Along each side of the robot, above the wheels, we need a body that carries a light strip and supports the deck's sloping edge. Heights are from the ground, y outward from the centreline, x along the robot from its middle.

It joins the chassis side, flat 1.5 mm mild steel at y 176, between heights 215 and 294 and x -280 to 280. Three windows in it, 100 x 40 mm, centred at height 256.5 and x -120, 0 and 120, let the light's lead into the chassis. The deck's edge slopes from y 176, height 294 to y 232, height 269. Its M5 screws sit at x -182 and 182, 45 mm down that slope.

The light's bezel is 360 x 24 mm, upright at y 232 and centred at height 256.5. It has four M3 screws on 346 x 9.5 and a 3 mm lead 120 mm from mid-length, toward either end.

The tyres below reach height 210 between y 185 and 255, and don't move up or down. People will lean on it. Yearly need: 200.

A closed shape between four given edges suits one folded blank. I use 1.5 mm S235, laser-cut, so that it welds to the chassis side and is coated with it.

The light's face is the middle of the blank, 364 mm long and 25 high. Four flaps fold back from it: top, underside and two slanted ends. The ends run from x 182 at the face to x 280 at the chassis and brace the top against leaning hands. They are folded first, then the top and underside.

The top follows the deck's slope. The underside rises outward from 215 to 244 mm, which keeps it more than 8 mm clear of the tyres' space.

Threads are self-clinching nuts: two 6.4 mm holes for the deck's M5 and four of 4.2 mm for the bezel's M3. A 6 mm hole takes the lead in a bush. The shape is the same end to end apart from that hole, so one part turned half round serves the other side.

The model, in CadQuery:

```python
"""Shoulder. The right one, where outward is -Y: light face, sloping top and underside, and the two cut corners."""

from math import tan
import cadquery as cq

SKIN = 1.5
SEAM = 0.4  # gap where two flanges of one blank meet
CLINCH = {3: (4.2, 6.3, 1.5), 4: (5.4, 7.9, 2), 5: (6.4, 8.7, 2)}  # hole, body, height
HALF_L = 280
HALF_W = 176
TOP_Z = 294
CREASE_Z = 215
WING_X, WING_Y, WING_TOP, WING_BOTTOM = 182, 232, 269, 244
STRIP_LEAD_X, STRIP_LEAD_HOLE = 120, 6

STRIP = cq.Plane((0, -WING_Y, (WING_TOP + WING_BOTTOM) / 2), (1, 0, 0), (0, -1, 0))
WING = cq.Plane((0, -HALF_W, TOP_Z), (1, 0, 0), (0, WING_TOP - TOP_Z, WING_Y - HALF_W))


def normal(loop):
    return (loop[1] - loop[0]).cross(loop[2] - loop[1]).normalized()


def inset(loop, setback):
    """The corners of a flat facet, with each side moved inward by its setback."""
    n = normal(loop)
    ways = [n.cross(b - a).normalized() for a, b in zip(loop, loop[1:] + loop[:1])]
    flat = []
    for i, p in enumerate(loop):
        u, v, r, s = ways[i - 1], ways[i], setback[i - 1], setback[i]
        c = u.dot(v)
        flat.append(p + (u * (r - s * c) + v * (s - r * c)) * (1 / (1 - c**2)))
    return flat


def sheet(flat, n, t):
    return cq.Solid.extrudeLinear(cq.Wire.makePolygon(flat, close=True), [], n * -t)


def fold(face, root, t):
    """Sheet metal of thickness t behind a flat face and the flanges bent back from its sides to the root.
    The flanges meet in seams and butt on the plane of the root."""
    radius = t
    count = len(face)
    out = normal(face)
    flanges = [[face[(k + 1) % count], face[k], root[k], root[(k + 1) % count]] for k in range(count)]
    normals = [normal(flange) for flange in flanges]
    angles = [out.getAngle(n) for n in normals]
    bends = [(radius + t) * tan(angle / 2) for angle in angles]
    # seam k lies between flange k and the one before it
    seams = [t * tan(normals[k - 1].getAngle(normals[k]) / 2) + SEAM / 2 for k in range(count)]

    front = inset(face, bends)
    solids = [sheet(front, out, t)]
    for k, (flange, n) in enumerate(zip(flanges, normals)):
        inward = n.cross(flange[3] - flange[2]).normalized()
        butt = t * n.dot(out) / inward.dot(out)
        flat = inset(flange, [bends[k], seams[k], butt, seams[(k + 1) % count]])
        solids.append(sheet(flat, n, t))

        # the bend runs where both flats have a side
        a, b = front[k], front[(k + 1) % count]
        way = (b - a).normalized()
        a, b = a + way * max((flat[1] - a).dot(way), 0), b + way * min((flat[0] - b).dot(way), 0)
        profile = cq.Wire.makePolygon([a, b, b - out * t, a - out * t], close=True)
        centre = a - out * (radius + t)
        solids.append(cq.Solid.revolve(profile, [], angles[k] * 180 / cq.Vector(-1, 0, 0).getAngle(cq.Vector(1, 0, 0)),
                                       centre, centre + way))
    return cq.Workplane(obj=solids[0].fuse(*solids[1:], tol=1e-5).clean())


corners = [(-1, -1), (1, -1), (1, 1), (-1, 1)]
face = [cq.Vector(x * WING_X, -WING_Y, WING_TOP if z > 0 else WING_BOTTOM) for x, z in corners]
root = [cq.Vector(x * HALF_L, -HALF_W, TOP_Z if z > 0 else CREASE_Z) for x, z in corners]

wing_holes = (
    cq.Workplane(WING)
    .pushPoints([(-WING_X, -45), (WING_X, -45)])
    .circle(CLINCH[5][0] / 2)
    .extrude(-SKIN)
)
bezel_holes = cq.Workplane(STRIP).rarray(346, 9.5, 2, 2).circle(CLINCH[3][0] / 2).extrude(-SKIN)
lead_hole = cq.Workplane(STRIP).center(STRIP_LEAD_X, 0).circle(STRIP_LEAD_HOLE / 2).extrude(-SKIN)

shoulder = fold(face, root, SKIN).cut(wing_holes).cut(bezel_holes).cut(lead_hole)

result = shoulder
```
